Owners of a garden lamp will open its battery box every few years, and the seal has to work again afterwards. It lies in a groove in the box's rim, 2.6 mm wide and 1.1 mm deep, that runs round a rectangle of 124.6 x 46.6 mm along its middle, with corners of 7.3 mm radius. On the long sides, eight pairs of small nibs narrow the groove to 1.5 mm.

The rim closes hard against a flat plastic face. For 8 mm of the front side that face is a soft rubber plug round a cable, 0.3 mm taller than its pocket is deep.

Six M2 screws, 42 to 58 mm apart, do the closing, and the rim bows between them. The seal should stay in the groove when the box hangs upside down. Water jets, -10 to 40 °C. 100,000 pieces a year.

Repeated opening calls for a loose ring that springs back, so it is silicone of 30 Shore A, compression moulded.

It stands 1.5 mm high in the 1.1 mm groove. The closed rim squeezes it by 0.4 mm, or 27%, whoever tightens the screws. Over the cable's plug, which stands 0.3 mm proud until the rim presses it in, there is 0.7 mm to take up. The soft plug gives way too, so the ring gets only part of that, and it may be less than 0.4 mm.

It is 1.7 mm wide. The nibs, 1.5 mm apart, pinch it by 0.2 mm and keep it in the groove. Elsewhere it has 0.45 mm free on each side. With its edges rounded to 0.7 mm, its section is about 2.1 mm² in a groove of 2.9 mm², so it can bulge without jamming the rim open. Between the nibs there is only 1.5 x 1.1 mm, or 1.65 mm²; there the surplus moves along the ring into the free groove, as each nib is only about 1.5 mm long.

The rounding also makes the first part of the squeeze easy, which keeps down the force that bows the rim between screws. The mould parts at mid height, so the flash lies on the sides and off both sealing faces.

Squeeze will be least midway between screws, and may be low over the cable's plug too; both places need a jet test after ageing.

CAD program (FreeCAD, mm):

```python
"""Cover gasket."""

import FreeCAD as App
import Part
from FreeCAD import Vector

COVER_W = 124
COVER_D = 46
COVER_R = 7
COVER_GASKET_T = 1.5
GROOVE_OUT = 0.3


def rounded(width, depth, radius, thickness, inset=0):
    w = width - 2 * inset
    d = depth - 2 * inset
    box = Part.makeBox(w, d, thickness, Vector(-w / 2, -d / 2, 0))
    upright = [e for e in box.Edges if e.BoundBox.ZLength > thickness / 2]
    return box.makeFillet(radius - inset, upright)


def cover_ring(width, thickness):
    """A band along the middle of the battery cover's groove."""
    outer = rounded(COVER_W, COVER_D, COVER_R, thickness, -GROOVE_OUT - width / 2)
    inner = rounded(COVER_W, COVER_D, COVER_R, thickness, -GROOVE_OUT + width / 2)
    return outer.cut(inner)


ring = cover_ring(1.7, COVER_GASKET_T)
rims = [e for e in ring.Edges if e.BoundBox.ZLength < COVER_GASKET_T / 2]
gasket = ring.makeFillet(0.7, rims)

result = gasket
Part.show(result)
```
